Needed: 300 decks a year for a spraying drone. The deck closes a frame 40 mm deep and carries tank, electronics and two rain covers. Low cost outranks small weight savings. Datum: deck centre, nose toward −y, mm.
- Arm clamps beneath: centres 66 and 110 inboard of (±203,±247), on lines 25° off x; also (0,±317),(0,±361). M4 bolts 21.5 either side, across the arm.
- M4: (±62,±335),(±60,25),(±109,74),(±109,134),(±143,±135),(114,156),(146,156). M5: (±143,±87),(±143,±103).
- M3: (±50,212),(±50,292). Tapping screws 3.5: (±105,±283),(±35,±190),(±98,53),(±98,155).
- Grommets, 25 hole: (±70,-268),(±100,255).
- Passing through: tank 248×150 at (0,-70), its 24-wide sensor 9 proud toward −y; battery 182×120 at (0,104).
- Inside of covers: half-width 161.8 to |y|=276, then 40.4 at |y|=380.8.
- Full tank, 18.6 kg, rests on pads at (±143,-119),(±143,-5).
- Side rails beneath, 30 wide: centred on x=±143, to |y|=145.

Everything the deck needs lies in one plane, so it is laser-cut from 2 mm 7075-T6 sheet and anodised. At 300 a year that needs no tooling, and it costs less than carbon laminate, which would be lighter.

The outline must stay inside the covers. I make it 320 mm wide in the bays, 1.8 mm short of the cover's wall on each side, and 758 mm long.

The tank opening is 251 × 153 mm, which leaves 1.5 mm all round, with a 30 mm wide notch for the sensor. The battery opening is 184 × 122 mm, 1 mm clear. The tank's pads land on the strips beside its opening, where the side rails carry the deck.

Unlike a frame floor that has to drain, a deck under rain covers should stay closed. The bays have only screw holes and four 25 mm holes, whose grommets are filled with silicone once the leads are in, as their bores are too wide to seal by themselves. Tapping screws pass 4 mm holes, M4 screws 4.5 mm and M5 bolts 5.5 mm.

CAD program (build123d, mm):

```python
"""Upper plate."""

from math import atan2, radians, tan
from build123d import *

BOTH = (-1, 1)
CLEAR = {3: 3.4, 4: 4.5, 5: 5.5}  # ISO 273 clearance holes
FRAME_Z = 481
PLATE = 2
BODY_HALF, BODY_CORNER, NOSE_HALF, NOSE_Y, BAY_Y, BODY_R = 166, 278, 42, 385, 172, 25
DECK_INSET = 6  # the upper plate lies inside the covers
RAIL_X = 143
RAIL_W = 30
RAIL_HALF = 145
RAIL_POST_Y = 135
SENSOR_NOTCH, BELLY_WINDOWS = (30, 20), [((0, 251), (176, 98)), ((0, -276), (130, 48))]
LOOM_HOLE, NOSE_LOOM, TAIL_LOOM, BELLY_LOOM = 25, (70, -268), (100, 255), (14, -186)  # an XT60 plug passes a grommet beside the leads that lie in it
DECK_LOOMS = [(s * x, y) for x, y in (NOSE_LOOM, TAIL_LOOM) for s in BOTH]
POSTS = [(s * x, y) for s in BOTH for x, y in ((62, -335), (62, 335), (60, 25))]
COVER_BOSSES = [(s * x, y) for s in BOTH for x, y in ((105, 283), (35, 190))]
ACCESS_HOLE = 9
SWEEP = 25
SIDE_HINGE, END_HINGE, END_STUB, SIDE_REACH, END_REACH = (203, 247), 452, 25, 624, 393
CLAMP_X = (-66, -110)
CLAMP_BOLT = 21.5
TANK_Y = -70
TANK_LOWER = (248, 150)
TANK_LOWER_R = 16
RETAINER_PITCH = 60
TANK_RETAINER_Y = -30
BATTERY = (170, 120, 244)
BATTERY_Y = 104
TRAY_HALF = 92
TRAY_POST_X = 109
GUIDE_SCREW = (98, 51)
GUIDE_SCREWS = [(s * GUIDE_SCREW[0], BATTERY_Y + t * GUIDE_SCREW[1]) for t in BOTH for s in BOTH]
TRAY_POSTS = [(s * TRAY_POST_X, BATTERY_Y + t * RETAINER_PITCH / 2) for s in BOTH for t in BOTH]
LEG_Y = 95
LEG_SOCKET_D = 30
LEG_BOLT_Y = 8
CRADLE_T = 10
CRADLE_Y = -LEG_Y - LEG_SOCKET_D / 2 - CRADLE_T / 2
CRADLE_TAB = (147, 10, 1.8)
POWER_BOARD_Y = 252
POWER_BOARD_HOLES = [(sx * 50, sy * 40) for sx in BOTH for sy in BOTH]
MAIN_SOCKET_AT = (130, 156)
MAIN_SOCKET_HOLES = [(-16, 0), (16, 0)]
MAIN_SOCKET_SCREWS = [(MAIN_SOCKET_AT[0] + x, MAIN_SOCKET_AT[1] + y) for x, y in MAIN_SOCKET_HOLES]
ARMS = [("nose", (0, -END_HINGE), -90, END_REACH, 1, 0, 0),
        ("front right", (SIDE_HINGE[0], -SIDE_HINGE[1]), -SWEEP, SIDE_REACH, -1, 34, -SWEEP),
        ("rear right", SIDE_HINGE, SWEEP, SIDE_REACH, 1, 90, -SWEEP),
        ("tail", (0, END_HINGE), 90, END_REACH, -1, 70, None),
        ("rear left", (-SIDE_HINGE[0], SIDE_HINGE[1]), 180 - SWEEP, SIDE_REACH, 1, 78, SWEEP),
        ("front left", (-SIDE_HINGE[0], -SIDE_HINGE[1]), 180 + SWEEP, SIDE_REACH, -1, 14, SWEEP)]
STUBS = [END_STUB, 0, 0] * 2
LEVELS = [Pos(*a[1], FRAME_Z) * Rot(0, 0, a[2]) * Pos(-stub, 0, 0) for a, stub in zip(ARMS, STUBS)]
CLAMP_BOLTS = [tuple((level * Pos(x, s * CLAMP_BOLT, 0)).position)[:2] for level in LEVELS for x in CLAMP_X for s in BOTH]
CLAMP_SCREWS, PEG_SCREWS = ([tuple((level * Pos(x, 0, 0)).position)[:2] for level in LEVELS] for x in CLAMP_X)
LEG_BOLTS = [(s * RAIL_X, t * LEG_Y + u * LEG_BOLT_Y) for s in BOTH for t in BOTH for u in BOTH]
RAIL_POSTS = [(s * RAIL_X, t * RAIL_POST_Y) for s in BOTH for t in BOTH]
TANK_THUMBS = [(s * RAIL_X, TANK_RETAINER_Y + t * RETAINER_PITCH / 2) for s in BOTH for t in BOTH]
COVER_SCREWS = [(x, s * y) for s in BOTH for x, y in COVER_BOSSES]
BOARD_POSTS = [(x, POWER_BOARD_Y + y) for x, y in POWER_BOARD_HOLES]


def outline(points, plane=Plane.XY):
    """A polygon on a plane; a third number rounds that corner."""
    with BuildSketch() as sketch:
        with BuildLine():
            Polyline(*[p[:2] for p in points], close=True)
        make_face()
        for p in points:
            if len(p) > 2:
                fillet(sketch.vertices().sort_by_distance((p[0], p[1], 0))[0], p[2])
    face = sketch.face()
    return plane * (face if face.normal_at().Z > 0 else -face)


def mirrored(half):
    """The corners of an outline that is symmetric about its second axis."""
    return [*half, *[(-p[0], *p[1:]) for p in half[::-1] if p[0]]]


def body_plan(inset=0, back_inset=0):
    """Half width, corner, half width of the nose, nose and back of a bay, drawn in by inset."""
    cheek = atan2(NOSE_Y - BODY_CORNER, BODY_HALF - NOSE_HALF)
    return (BODY_HALF - inset, BODY_CORNER - inset * tan(radians(45) - cheek / 2), NOSE_HALF - inset * tan(cheek / 2), NOSE_Y - inset, BAY_Y + back_inset)


def plate_outline(inset):
    half, corner, nose_half, nose, _ = body_plan(inset)
    waist = RAIL_X + RAIL_W / 2
    quarter = [(waist, RAIL_HALF - 20, 60), (half, BAY_Y - 4, 60), (half, corner, BODY_R), (nose_half, nose, BODY_R)]
    return outline(mirrored([*[(x, -y, r) for x, y, r in quarter[::-1]], *quarter]))


def plate_sketch(upper):
    with BuildSketch() as plate:
        add(plate_outline(DECK_INSET if upper else 0))
        with Locations((0, TANK_Y)):
            RectangleRounded(TANK_LOWER[0] + 3, TANK_LOWER[1] + 3, TANK_LOWER_R, mode=Mode.SUBTRACT)
        with Locations((0, TANK_Y - (TANK_LOWER[1] + 3) / 2)):  # the level sensor passes when the tank is lifted
            RectangleRounded(SENSOR_NOTCH[0], 2 * SENSOR_NOTCH[1], 4, mode=Mode.SUBTRACT)
        with Locations((0, BATTERY_Y)):
            RectangleRounded(2 * TRAY_HALF, BATTERY[1] + 2, 8, mode=Mode.SUBTRACT)
        with Locations(*CLAMP_BOLTS, *POSTS, *TRAY_POSTS, *RAIL_POSTS):
            Circle(CLEAR[4] / 2, mode=Mode.SUBTRACT)
        with Locations(*LEG_BOLTS):
            Circle(CLEAR[5] / 2, mode=Mode.SUBTRACT)
        with Locations(*COVER_SCREWS):
            Circle(2 if upper else ACCESS_HOLE / 2, mode=Mode.SUBTRACT)
        if upper:
            with Locations(*BOARD_POSTS):
                Circle(CLEAR[3] / 2, mode=Mode.SUBTRACT)
            with Locations(*MAIN_SOCKET_SCREWS):
                Circle(CLEAR[4] / 2, mode=Mode.SUBTRACT)
            with Locations(*GUIDE_SCREWS):
                Circle(2, mode=Mode.SUBTRACT)
            with Locations(*DECK_LOOMS):
                Circle(LOOM_HOLE / 2, mode=Mode.SUBTRACT)
        else:
            with Locations(*TANK_THUMBS):  # round the heads of the rivet nuts
                Circle(5, mode=Mode.SUBTRACT)
            with Locations(*CLAMP_SCREWS, *PEG_SCREWS):
                Circle(CLEAR[4] / 2, mode=Mode.SUBTRACT)
            with Locations(BELLY_LOOM):
                Circle(LOOM_HOLE / 2, mode=Mode.SUBTRACT)
            with Locations(*[(s * CRADLE_TAB[0], CRADLE_Y) for s in BOTH]):
                Rectangle(CRADLE_TAB[1] + 0.4, CRADLE_T + 1, mode=Mode.SUBTRACT)
            for centre, size in BELLY_WINDOWS:  # the room between the plates holds only leads; it drains and is rinsed through these
                with Locations(centre):
                    RectangleRounded(*size, 16, mode=Mode.SUBTRACT)
    return plate.sketch


with BuildPart() as plate:
    extrude(plate_sketch(True), PLATE, dir=(0, 0, 1))

result = plate.part
```
